When a ball carriage is slid off its rail, something must stop the two upper rows falling into the empty channel. That is this part's job. y is from the rail's centre, z from a plane 4.6 mm above the bed.
- Balls: 3.969 mm, centres at y ±10, z 13.4. The raceway's lower edge is at ±10.3, 11.31.
- Block: 66 mm long, channel roof at z 16, walls at y ±9.5, the corners between them rounded to 0.8 mm.
- Rail: flat top at z 13.4; no contact allowed.
- End caps: each has a pocket 15.2 wide and 2.1 deep, from z 14.85 to 16.05, its floor open over the middle 12.6 mm.
- A rubber wiper, 11.8 wide, is bonded under the middle and must flex freely.
- A ball may be pushed with 10 N; on the rail, the balls must run clear.
- 60,000 a year.

The part is a shallow upside-down trough in glass-filled polyamide, injection moulded, 65.5 mm long between its tongues. Its 1 mm web lies 0.05 mm under the channel roof, so the steel backs it when a ball is pushed.

Each edge is hollowed to a 2.2 mm radius about the ball centres. That stands 0.22 mm clear of a running ball, yet leaves a slot of only 3.44 mm to the raceway's edge, 0.5 mm less than a ball. The lower edges stay 0.3 mm above the rail.

The trough is 12.4 mm wide, which gives the wiper's lips 0.3 mm at each side. At both ends the web runs on 1.4 mm past the block as a tongue 15 mm wide, which the cap pockets hold. Its chamfered edges lead it in when the second cap goes on blind.

The model, in build123d:

```python
"""Upper retainer."""

from build123d import *

RAIL_W = 20
RAIL_H = 18
BED_GAP = 4.6
RAIL_GAP = 0.3  # room round the rail
RAIL_TOP = RAIL_H - BED_GAP
ROW_Y = RAIL_W / 2
UPPER_Z = RAIL_TOP
RETURN_D = 4.4
BLOCK_L = 66
ROOF_Z = 16
PILOT = 0.3
WALL_GAP = 0.05
END_PLAY = 0.25
LEAN = 0.1
FILLET_R = 0.4
UPPER_KEEP_R = RETURN_D / 2
TONGUE_L, TONGUE_W, WEB_T, TROUGH_W, RETAINER_Y = 1.4, 1.3, 1, 12.4, 8.8
RETAINER_L, WEB_TOP = BLOCK_L - 2 * END_PLAY, ROOF_Z - WALL_GAP
STANDING, HANGING = ((Align.CENTER, Align.CENTER, z) for z in (Align.MIN, Align.MAX))


def both(*points):
    """Points of one side and their mirror images, in order round the section."""
    return [*points, *((-y, z) for y, z in reversed(points))]


low, trough = RAIL_TOP + RAIL_GAP, WEB_TOP - WEB_T
with BuildPart() as retainer:
    with BuildSketch(Plane.YZ):
        Polygon(*both((RETAINER_Y - LEAN, low), (RETAINER_Y, WEB_TOP)), align=None)
        RectangleRounded(TROUGH_W, 2 * trough, FILLET_R, mode=Mode.SUBTRACT)
        with Locations(*both((ROW_Y, UPPER_Z))):
            Circle(UPPER_KEEP_R, mode=Mode.SUBTRACT)
    extrude(amount=RETAINER_L / 2, both=True)
    with Locations((0, 0, WEB_TOP)), GridLocations(0, TROUGH_W + TONGUE_W, 1, 2):
        Box(BLOCK_L + 2 * TONGUE_L, TONGUE_W, WEB_T, align=HANGING)
    ends = retainer.edges().filter_by_position(Axis.Z, 0, WEB_TOP - PILOT).group_by(Axis.X)
    chamfer(ends[0] + ends[-1], PILOT)
    with Locations((0, 0, WEB_TOP)):  # the web runs on between the tongues
        Box(BLOCK_L + 2 * TONGUE_L, TROUGH_W, WEB_T, align=HANGING)

result = retainer.part
```
